We need the underside of a nano quadcopter, which also stands on it. Sizes in mm, heights from the ground, positions from the middle, nose toward −y.

- Circuit board: rests on this part at 12.2. Its lamps should glow through. At the nose, forward of y −9.6, a notch 10.2 wide lets this part rise to the upper cover at 13.
- Screws: four, 1.2, from below, 15.4 out on the diagonals. Heads, 2.3 wide, seat at 11.2.
- Motors: 6 across, at (±16, ±16), lower ends at 4.7. Steady them, and take the 35 N that fits a propeller. Their leads leave downward and return inboard to the board. Those at (−16, 16) and (16, −16) turn clockwise, seen from above: mark the belly by their arms, so that each propeller finds its place.
- Cell: 17 × 19 × 6, central, pressed down, top at 8.9.
- Upper cover: outboard hooks reach 4.92 from each motor axis, between 13 and 13.6.
- Charging plug: needs 5 × 2 through the −x flank, just under the board.
- Camera: 5 square housing and 4.5 lens, centred at 13, reaching y −14; enclose the lower half.

No mould slides. Quantity: 100,000 a year.

White ABS lets the lamps show and is springy enough for moulded clips. The part is injection moulded, with walls of about 0.9 mm.

Each motor fits into a tube with a 6.1 mm bore, 0.05 mm clear all round. Two legs carry ledges at 4.55 mm, just under the motor's end. Fitting a propeller puts 35 N on about 2.7 mm² of ledge, or 13 MPa, which goes straight down the legs to the table. Between the legs the leads can turn and rise through a duct on the tube's inner side.

The belly box holds the cell on a floor at 2.9 mm and has a lead-in at its mouth, so the shell closes over the cell without catching it. Each clip is a loop 4.7 mm from the motor axis that springs 0.22 mm over its hook. The cavity steel reaches up under the loop, so no slide is needed. Screw heads sit in pockets with 1 mm of plastic above them. The plug's opening starts at the rim.

The part in FreeCAD (millimetres):

```python
"""Lower shell."""

import math
import FreeCAD as App
import Part
from FreeCAD import Vector

ROTOR_SPACING = 32
ARM = ROTOR_SPACING / math.sqrt(2)  # from the middle to each motor
ARM_ANGLES = (45, 135, 225, 315)
FLANK_ANGLES = (0, 90, 180, 270)
WALL = 0.9
BOARD_Z, BOARD_T = 12.2, 0.8
SEAM_Z = BOARD_Z + BOARD_T  # the canopy's rim and the lens axis
WAIST, FLANK_R = 10.9, 16.7  # four hollow flanks give the cross its outline
POD_R = 4.6
POD_ROOM_R = POD_R - WALL
COLLAR_Z = 20.6
LIP_T = 0.9
LUG_H = 0.6
NOSE_W, NOSE_H, NOSE_Y, NOSE_CORNER = 7.4, 7, 11.8, 0.5
SNOUT_D, SNOUT_Y, SNOUT_ROUND = 6.6, 13.3, 0.9
CHIN_W = 9.8  # the lower shell rises past the board on both sides of the nose
BOWL_Z, BOWL_ROUND, BOWL_LEAN = 9.2, 1.2, 6
BELLY_W, BELLY_Z, BELLY_CORNER, BELLY_ROUND, BELLY_DRAFT = 20.3, 2, 2, 0.6, 1
BELLY_L, BELLY_LEAD_IN = 22.1, 0.5  # 1 mm to spare along the cell
TUBE_R = 3.9
TUBE_Z, FOOT_R = 5.4, 3.5
LEG_W, FOOT_W, LEG_INNER_R = 3.4, 2.8, 2.45  # each leg has a ledge under the motor's end cap
DUCT_W, DUCT_REACH = 3.3, 5  # the motor leads' channel on the inner side of each tube
DUCT_WALL, DUCT_LEAD_IN = 0.85, 0.3
CLIP_R, CLIP_T, CLIP_Z, CLIP_FOOT_Z = 4.7, 0.95, 15.1, 10.5
CLIP_SPAN, CLIP_WINDOW_SPAN, CLIP_WINDOW_CORNER = 106, 74, 0.5
CLIP_PLAY, CLIP_RAMP_W, CLIP_RAMP_H = 0.25, 0.5, 0.7
CLIP_WINDOW_Z = SEAM_Z + LUG_H + CLIP_PLAY
PRY_W, PRY_H = 3, 0.6  # a gap in the rim under each clip
SOCKET_WINDOW_W, SOCKET_WINDOW_H = 5.6, 2.2  # for the charging socket, a JST SHL of two poles, 1.9 high
PIP_D = 1
PIP_H = 0.2
BELLY_PIP_RADIUS = 10.5
SCREW_RADIUS = 15.4
CLEARANCE_D = 1.4
POCKET_W, POCKET_L = 2.6, 3.9  # the head's pocket lies across the arm, which keeps the walls even
SCREW_SEAT_Z = BOARD_Z - 1
SEAT_D = 4.2
MOTOR_D = 6
MOTOR_L = 15
MOTOR_Z = COLLAR_Z - LIP_T
TUBE_PLAY = 0.1
MOTOR_END_PLAY = 0.15
TUBE_BORE_D = MOTOR_D + TUBE_PLAY  # the canopy's ribs hold the can; the tube only steadies it
LEDGE_Z = MOTOR_Z - MOTOR_L - MOTOR_END_PLAY  # takes the push that fits a propeller
LENS_D = 4.5
LENS_Y = 14
SENSOR_W = 5
SENSOR_Y = 10.7
PLAY = 0.1
ROTORS = ((45, 1), (135, -1), (225, 1), (315, -1))  # angle and sense
ORIGIN, X_AXIS, Z_AXIS = Vector(0, 0, 0), Vector(1, 0, 0), Vector(0, 0, 1)


def slope(angle):
    return math.tan(math.radians(angle))


def around(shape, radius, angles):
    """Copies so far out at those angles, each with its x pointing outward."""
    moved = shape.translated(Vector(radius, 0, 0))
    return [moved.rotated(ORIGIN, Z_AXIS, angle) for angle in angles]


def at_arms(shape, radius):
    """Four copies on the diagonals, each with its x pointing outward."""
    return around(shape, radius, ARM_ANGLES)


def outline(*corners):
    """A closed wire through (x, y, z) or (x, y, z, corner radius)."""
    points = [Vector(*corner[:3]) for corner in corners]
    count = len(points)
    bends = []
    for i, corner in enumerate(corners):
        radius = corner[3] if len(corner) > 3 else 0
        back = (points[i - 1] - points[i]).normalize()
        ahead = (points[(i + 1) % count] - points[i]).normalize()
        half = back.getAngle(ahead) / 2
        reach = radius / math.tan(half)
        middle = points[i] + (back + ahead).normalize() * (radius / math.sin(half) - radius)
        bends.append((points[i] + back * reach, middle, points[i] + ahead * reach))
    edges = []
    for i, (start, middle, end) in enumerate(bends):
        following = bends[(i + 1) % count][0]
        if start.distanceToPoint(end) > 1e-6:
            edges.append(Part.Arc(start, middle, end).toShape())
        if end.distanceToPoint(following) > 1e-6:
            edges.append(Part.LineSegment(end, following).toShape())
    return Part.Wire(edges)


def tapered(width, length, corner, middle, height, taper):
    """A block with rounded corners that starts around the middle given; a negative height goes down."""
    x, y, z = middle
    sections = []
    for lean, level in ((0, z), (abs(height) * slope(taper), z + height)):
        w, l, r = width / 2 - lean, length / 2 - lean, max(corner - lean, 0)
        sections.append(outline((x - w, y - l, level, r), (x + w, y - l, level, r),
                                (x + w, y + l, level, r), (x - w, y + l, level, r)))
    return Part.makeLoft(sections, True, True)


def tapered_slot(length, width, z, height, taper):
    """A slot along y; a negative height goes down."""
    s = (length - width) / 2
    sections = []
    for r, level in ((width / 2, z), (width / 2 - abs(height) * slope(taper), z + height)):
        sections.append(Part.Wire([
            Part.Arc(Vector(r, s, level), Vector(0, s + r, level), Vector(-r, s, level)).toShape(),
            Part.LineSegment(Vector(-r, s, level), Vector(-r, -s, level)).toShape(),
            Part.Arc(Vector(-r, -s, level), Vector(0, -s - r, level), Vector(r, -s, level)).toShape(),
            Part.LineSegment(Vector(r, -s, level), Vector(r, s, level)).toShape(),
        ]))
    return Part.makeLoft(sections, True, True)


def turned(*corners, span=360):
    """A solid of revolution about Z through (r, z) or (r, z, corner radius); a sector is centred on +x."""
    profile = Part.Face(outline(*[(r, 0, z, *rounding) for r, z, *rounding in corners]))
    body = profile.revolve(ORIGIN, Z_AXIS, span)
    return body.rotated(ORIGIN, Z_AXIS, -span / 2) if span < 360 else body


def window(angle, width, height, rim_z):
    """What is cut from a shell's rim in the flank at that angle; a negative height goes down."""
    x = WAIST - 2
    narrow = width / 2 - abs(height) * slope(4)
    profile = outline((x, -width / 2, rim_z), (x, width / 2, rim_z),
                      (x, narrow, rim_z + height, 0.4), (x, -narrow, rim_z + height, 0.4))
    return Part.Face(profile).extrude(Vector(4.5, 0, 0)).rotated(ORIGIN, Z_AXIS, angle)


def nose():
    """The lower half of the camera's block and snout."""
    block = tapered(NOSE_W, 3, 0, (0, 1.5 - NOSE_Y, SEAM_Z), -NOSE_H / 2, 1)
    # the bottom's front and side edges
    edges = [e for e in block.Edges
             if e.CenterOfMass.z < SEAM_Z - NOSE_H / 2 + 0.01 and e.CenterOfMass.y < 2 - NOSE_Y]
    block = block.makeFillet(NOSE_CORNER, edges)
    snout = turned((0, NOSE_Y - 0.8), (SNOUT_D / 2, NOSE_Y - 0.8), (SNOUT_D / 2, SNOUT_Y, SNOUT_ROUND), (0, SNOUT_Y), span=180)
    snout = snout.rotated(ORIGIN, Z_AXIS, -90).rotated(ORIGIN, X_AXIS, 90).translated(Vector(0, 0, SEAM_Z))
    return block.fuse(snout).removeSplitter()


def camera_room():
    side = SENSOR_W + 2 * PLAY
    room = Part.makeBox(side, 3, side, Vector(-side / 2, -SENSOR_Y - PLAY, SEAM_Z - side / 2))
    lens = Part.makeCylinder(LENS_D / 2 + PLAY / 2, LENS_Y - SENSOR_Y, Vector(0, -SENSOR_Y, SEAM_Z), Vector(0, -1, 0))
    return room.fuse(lens).removeSplitter()


def bowl(inset=0.0):
    """The cross under the board with the belly box, or what lies so far inside them."""
    floor, top = BOWL_Z + inset, BOARD_Z + bool(inset)

    def flank(z):
        return FLANK_R + inset + (BOARD_Z - z) * slope(BOWL_LEAN)

    body = Part.makeCylinder(ARM, top - floor, Vector(0, 0, floor))
    hollow = Part.makeCone(flank(floor - 1), flank(top + 1), top - floor + 2, Vector(0, 0, floor - 1))
    body = body.cut(around(hollow, WAIST + FLANK_R, FLANK_ANGLES))
    edges = [e for e in body.Edges if e.CenterOfMass.z < floor + 0.01 and e.Length > 10]
    body = body.makeFillet(BOWL_ROUND - inset, edges)

    belly = tapered(BELLY_W - 2 * inset, BELLY_L - 2 * inset, BELLY_CORNER - inset,
                    (0, 0, BOARD_Z), BELLY_Z + inset - BOARD_Z, BELLY_DRAFT)
    edges = [e for e in belly.Edges if e.CenterOfMass.z < BELLY_Z + inset + 0.01]
    belly = belly.makeFillet(max(BELLY_ROUND - inset, 0.3), edges)
    return body.fuse(belly).removeSplitter()


def duct(inset=0.0):
    reach = DUCT_REACH - inset
    return tapered(reach, DUCT_W - 2 * inset, 1.2 - inset, (-reach / 2, 0, TUBE_Z),
                   BOWL_Z + WALL / 2 + 2 * inset - TUBE_Z, -0.5)


def pod():
    """One motor's bowl and tube, with its two legs, its duct and its clip."""
    clip_outer = CLIP_R + CLIP_T
    body = turned((0, TUBE_Z), (TUBE_R - 0.04, TUBE_Z), (TUBE_R, BOWL_Z - 0.1), (POD_R - 0.35, BOWL_Z - 0.1, 0.3),
                  (POD_R - 0.05, BOWL_Z + 1.7, 4), (POD_R, BOARD_Z), (0, BOARD_Z))

    side = outline((-FOOT_W / 2, -POD_R, 0, 0.6), (FOOT_W / 2, -POD_R, 0, 0.6),
                   (LEG_W / 2, -POD_R, TUBE_Z), (-LEG_W / 2, -POD_R, TUBE_Z))
    legs = Part.Face(side).extrude(Vector(0, 2 * POD_R, 0))
    legs = legs.common(turned((LEG_INNER_R + 0.15, 0), (FOOT_R, 0), (TUBE_R - 0.04, TUBE_Z), (LEG_INNER_R, TUBE_Z)))

    clip = turned((POD_R - 0.6, CLIP_FOOT_Z), (clip_outer, BOARD_Z - 0.3), (clip_outer, CLIP_Z),
                  (CLIP_R + CLIP_RAMP_W, CLIP_Z), (CLIP_R, CLIP_Z - CLIP_RAMP_H),
                  (CLIP_R, BOARD_Z), (POD_R - 0.6, BOARD_Z), span=CLIP_SPAN)
    opening = turned((POD_R - 1, BOWL_Z), (POD_R + 2, BOWL_Z), (POD_R + 2, CLIP_WINDOW_Z), (POD_R - 1, CLIP_WINDOW_Z),
                     span=CLIP_WINDOW_SPAN)
    edges = [e for e in opening.Edges
             if e.CenterOfMass.z > CLIP_WINDOW_Z - 0.01 and isinstance(e.Curve, Part.Line)]
    clip = clip.cut(opening.makeFillet(CLIP_WINDOW_CORNER, edges))
    for way in (1, -1):
        # rounds the clip's upper corner
        y = way * 0.9
        corner = outline((0, -y, CLIP_Z), (0, -y, CLIP_Z + 0.9), (0, y, CLIP_Z + 0.9), (0, y, CLIP_Z - 0.9),
                         (0, 0, CLIP_Z - 0.9), (0, 0, CLIP_Z, 0.9))
        corner = Part.Face(corner).extrude(Vector(POD_R + 2, 0, 0))
        clip = clip.cut(corner.rotated(ORIGIN, Z_AXIS, way * CLIP_SPAN / 2))

    return body.fuse(legs).fuse(duct()).fuse(clip).removeSplitter()


def chin():
    """The rim that rises through the board's notch to meet the canopy."""
    middle = Vector(0, -WAIST - FLANK_R, BOARD_Z)
    ring = Part.makeCylinder(FLANK_R + WALL, BOARD_T, middle).cut(Part.makeCylinder(FLANK_R, BOARD_T, middle))
    return ring.common(Part.makeBox(CHIN_W, 5, BOARD_T, Vector(-CHIN_W / 2, -WAIST - 2.5, BOARD_Z)))


def belly_mouth(inset):
    """The lead-in where the cell's pocket opens into the arms; the flanks keep their wall."""
    floor = BOWL_Z + WALL
    spread = BELLY_LEAD_IN - inset
    mouth = tapered(BELLY_W + 2 * spread, BELLY_L + 2 * spread, BELLY_CORNER + spread,
                    (0, 0, floor + PLAY), -2.5 * BELLY_LEAD_IN, 30)
    flank = Part.makeCylinder(FLANK_R + inset + 0.4, BOARD_Z)
    return mouth.cut(around(flank, WAIST + FLANK_R, FLANK_ANGLES))


def duct_mouth():
    reach = DUCT_REACH - DUCT_WALL + DUCT_LEAD_IN
    return tapered(reach, DUCT_W + 2 * (DUCT_LEAD_IN - DUCT_WALL), 0.8,
                   (-reach / 2, 0, BOWL_Z + WALL + PLAY), -3 * DUCT_LEAD_IN, 30)


def lower_room():
    top = SEAM_Z + 0.2
    pod_room = turned((0, LEDGE_Z), (MOTOR_D / 2, LEDGE_Z), (TUBE_BORE_D / 2, TUBE_Z),
                      (TUBE_BORE_D / 2 + 0.03, BOWL_Z - 0.6), (TUBE_BORE_D / 2 + PLAY, BOWL_Z + 0.3),
                      (POD_ROOM_R - 0.25, BOWL_Z + 1.2), (POD_ROOM_R, BOARD_Z), (POD_ROOM_R, top), (0, top))
    pry_gap = Part.makeBox(2, PRY_W, PRY_H, Vector(POD_R - 1.6, -PRY_W / 2, BOARD_Z - PRY_H))
    pod_room = pod_room.fuse(duct(DUCT_WALL)).fuse(duct_mouth()).fuse(pry_gap).removeSplitter()

    room = bowl(WALL).fuse(belly_mouth(WALL)).removeSplitter()
    room = room.fuse(at_arms(pod_room, ARM)).removeSplitter()
    room = room.fuse(camera_room())
    room = room.fuse(window(180, SOCKET_WINDOW_W, -SOCKET_WINDOW_H, BOARD_Z))
    return room.removeSplitter()


def pip():
    """It hangs from z = 0."""
    return Part.makeCone(PIP_D / 2 - PIP_H, PIP_D / 2 + PIP_H / 2, 1.5 * PIP_H, Vector(0, 0, -PIP_H))


def screw_way():
    pocket = tapered_slot(POCKET_L, POCKET_W, SCREW_SEAT_Z, BOWL_Z - PLAY - SCREW_SEAT_Z, -0.5)
    hole = Part.makeCylinder(CLEARANCE_D / 2, BOARD_Z - SCREW_SEAT_Z, Vector(0, 0, SCREW_SEAT_Z))
    return pocket.fuse(hole)


shell = bowl().fuse(chin()).fuse(nose()).removeSplitter()
shell = shell.fuse(at_arms(pod(), ARM)).removeSplitter()
shell = shell.cut(lower_room()).removeSplitter()

seat = tapered_slot(SEAT_D + 3, SEAT_D, BOARD_Z, BOWL_Z + WALL / 2 + PLAY - BOARD_Z, -1)
seats = Part.makeCompound(at_arms(seat, SCREW_RADIUS)).common(bowl(WALL / 2))
shell = shell.fuse(seats).removeSplitter()
shell = shell.cut(at_arms(screw_way(), SCREW_RADIUS))

belly_pip = pip().translated(Vector(0, 0, BELLY_Z))
shell = shell.fuse(around(belly_pip, BELLY_PIP_RADIUS, [angle for angle, sense in ROTORS if sense < 0]))

result = shell.removeSplitter()
Part.show(result)
```
